A robot's leg needs a cover for its upper end, between the shin sleeve and the deck. It's for looks and carries no load.

Datum: the shin's centreline at its top edge, x outward, y back, z up. The shin is a straight card tube, 32 mm (x) by 38 mm (y) outside, with corners cut 8 mm at 45 degrees and rounded to 10 mm. The cover must join onto it.

Inside it, bracket nuts reach out to x = 20.9 from z = 26.5 upward, and screw tips reach x = −14.8 on the inner side. The bracket's underside is at z = 30.5. Leads run up inside.

The leg is already built and wired when this goes on, so it can't be slid over an end. Yellow, a few grams, two a year.

Since the cover can't slide on, it is a strip of 0.5 mm yellow card, curled on a mandrel and wound round the finished leg. Its ends lap by 9 mm on the inner side, where the seam shows least.

It is 38 mm high. The lowest 8 mm goes over the shin and gives the glue its area on the inner half. The top stops 0.5 mm under the bracket.

A straight tube fitted to the shin would have its outer wall near x = 16, and the nuts reach 20.9. So the outer half leans out by 8 mm over the height and passes the nuts with about 3 mm to spare. The inner half stays upright, because there the screw tips end about 1.2 mm short of the card.

The outline follows the shin's, grown by one card and a thin glue line, with the same rounded corners. This lets the inner half sit snugly on the shin.

The part in build123d (millimetres):

```python
"""Thigh. Laps over the shin. Its inner half stands upright, and its outer half leans out toward the deck.

z = 0 is its lower edge, 8 mm below the shin's top edge.
"""

from math import pi, tan
from build123d import *

CARD = 0.5
GLUE = 0.05  # glue line in a lap
SHIN_W, SHIN_D, SHIN_CORNER, SHIN_R = 32, 38, 8, 10
THIGH_H = 38
THIGH_FLARE = 8
LAP = 9  # width of a sleeve's seam


def sheet_section(points, radius, thick):
    """Section of a sheet whose outer face follows the points anticlockwise, bent to the outer radius given."""
    with BuildSketch() as section:
        with BuildLine():
            FilletPolyline(*points, radius=radius)
            offset(amount=thick, side=Side.LEFT)
        make_face()
    return section.sketch


def octagon(grow):
    """The shin's outline grown all round, anticlockwise from the front end of its inner side."""
    x, y = SHIN_W / 2 + grow, SHIN_D / 2 + grow
    c = SHIN_CORNER + grow * (1 - tan(pi / 8))
    return [(-x, c - y), (c - x, -y), (x - c, -y), (x, c - y), (x, y - c), (x - c, y), (c - x, y), (-x, y - c)]


def lapped(corners, under, over):
    """A rolled outline: it starts under its own end, on the inner side. Each layer is moved in by the amount given."""
    (x, front), *between, (_, back) = corners
    return [(x + under, LAP / 2), (x + under, front - under), *between, (x + over, back + over), (x + over, -LAP / 2)]


def thigh_slope():
    """Square to the outer half of the thigh."""
    return Plane((0.2, 0, 0), x_dir=(THIGH_H, 0, -THIGH_FLARE), z_dir=(THIGH_FLARE, 0, THIGH_H))


grow = CARD + GLUE
line, radius = lapped(octagon(grow), 0, -grow), SHIN_R + grow
y = SHIN_D / 2 + grow
with BuildPart() as thigh:
    with BuildSketch(thigh_slope()):
        add(sheet_section([(-SHIN_W, -y), *line[3:7], (-SHIN_W, y)], radius, CARD))
    extrude(amount=2 * THIGH_H, both=True)
    Box(2 * SHIN_W, 2 * SHIN_D, THIGH_H, align=(Align.MIN, Align.CENTER, Align.MIN), mode=Mode.INTERSECT)
    for half in ([*line[:3], (0, -y)], [(0, y), *line[7:]]):
        extrude(sheet_section(half, radius, CARD), THIGH_H, dir=(0, 0, 1))

result = thigh.part
```
